When a prosthetic finger bends at the knuckle, a pair of links, one on each side, bends its middle joint too. Design the link for the long fingers; 360 are needed a year. Measure from the knuckle axis, x towards the back, z up.

- Fixed pin: 2 mm, at x 2.6, z 3.7. The link turns on it.
- Middle joint: 35 mm from the knuckle, on a 2 mm pin.
- Moving pin: 2 mm ends, fast in the links, at x −2.6, z 3.0 from the middle joint in the end segment's own axes.
- Fully open, the finger leans back 9° and the middle joint is bent 3°. The knuckle then travels 90°.
- The link must clear the middle joint's pin and a 4.8 mm bush flange round the knuckle.
- Sideways room: 1.08 mm.
- A knock on the fingertip pulls each link with 400 N.

The open position fixes the distance between the pins: 34.1 mm.

A straight bar 2.4 mm wide would pass the middle pin with only about 0.1 mm to spare, and the bush flange with even less when the finger is closed. So the bar is bowed slightly, one way near the knuckle and the other way near the middle joint.

The bow costs strength. 400 N on a 2.4 × 0.91 mm section is 183 MPa, and its offset of some 0.8 mm adds about 365 MPa of bending. Soft stainless steel would yield at that, so the link is laser-cut from 301 spring steel. The 0.91 mm strip leaves 0.17 mm of the sideways room free.

Both eyes are 3.8 mm across, which leaves 1.6 mm² beside the hole, or 250 MPa. The holes are reamed: 2.03 mm where the link turns, and 1.98 mm where it is pressed onto its pin.

The model, in FreeCAD:

```python
"""Long link, lying flat: the origin is on the fixed pin's axis, y runs to the moving pin, x towards the back, and z is the thickness."""

import math

import FreeCAD as App
import Part
from FreeCAD import Vector

Z = Vector(0, 0, 1)
PIN_D = 2
PRESS = 0.02
RUN = 0.03
FIRST_L = {"long": 35, "short": 32}
OPEN = {"long": (-9, 3), "short": (-22, 19)}  # knuckle and middle joint, fully open
ANCHOR, CRANK = (2.6, 3.7), (-2.6, 3)  # the link's pins, from the knuckle and from the middle joint
LINK_T = 0.91
LINK_W = 2.4
LINK_EYE = 3.8


def polar(r, angle):
    return (r * math.cos(math.radians(angle)), r * math.sin(math.radians(angle)))


def turned(point, angle, about=(0, 0)):
    """A point of the plane turned anticlockwise, and then measured from another origin."""
    u, v = polar(math.hypot(*point), math.degrees(math.atan2(point[1], point[0])) + angle)
    return (u + about[0], v + about[1])


def crank_pin(size, knuckle, middle):
    return turned(turned(CRANK, middle, (0, FIRST_L[size])), knuckle)


def link_length(size):
    return round(math.dist(ANCHOR, crank_pin(size, *OPEN[size])), 1)


def outline(corners):
    """A closed face through (u, v) or (u, v, corner radius)."""
    runs = []
    for before, corner, after in zip(corners[-1:] + corners[:-1], corners, corners[1:] + corners[:1]):
        at = Vector(corner[0], corner[1], 0)
        if len(corner) == 2:
            runs.append([at])
            continue
        a, b = ((Vector(p[0], p[1], 0) - at).normalize() for p in (before, after))
        half, r = math.acos(a.dot(b)) / 2, corner[2]
        middle = (a + b).normalize()
        runs.append([at + a * (r / math.tan(half)), at + middle * (r / math.sin(half) - r), at + b * (r / math.tan(half))])
    edges = []
    for run, following in zip(runs, runs[1:] + runs[:1]):
        if len(run) == 3:
            edges.append(Part.Arc(*run).toShape())
        edges.append(Part.LineSegment(run[-1], following[0]).toShape())
    return Part.Face(Part.Wire(edges))


size = "long"

length, half = link_length(size), LINK_W / 2
spine = [(0, 0), (0.6, 4, 12), (-0.9, length - 4.5, 12), (0, length)]  # bowed round both pivots
link = outline([(u + half, *rest) for u, *rest in spine] + [(u - half, *rest) for u, *rest in spine[::-1]]).extrude(Z * LINK_T)
for v, d in ((0, PIN_D + RUN), (length, PIN_D - PRESS)):
    link = link.fuse(Part.makeCylinder(LINK_EYE / 2, LINK_T, Vector(0, v, 0), Z))
    link = link.cut(Part.makeCylinder(d / 2, LINK_T, Vector(0, v, 0), Z))

result = link.removeSplitter()
Part.show(result)
```
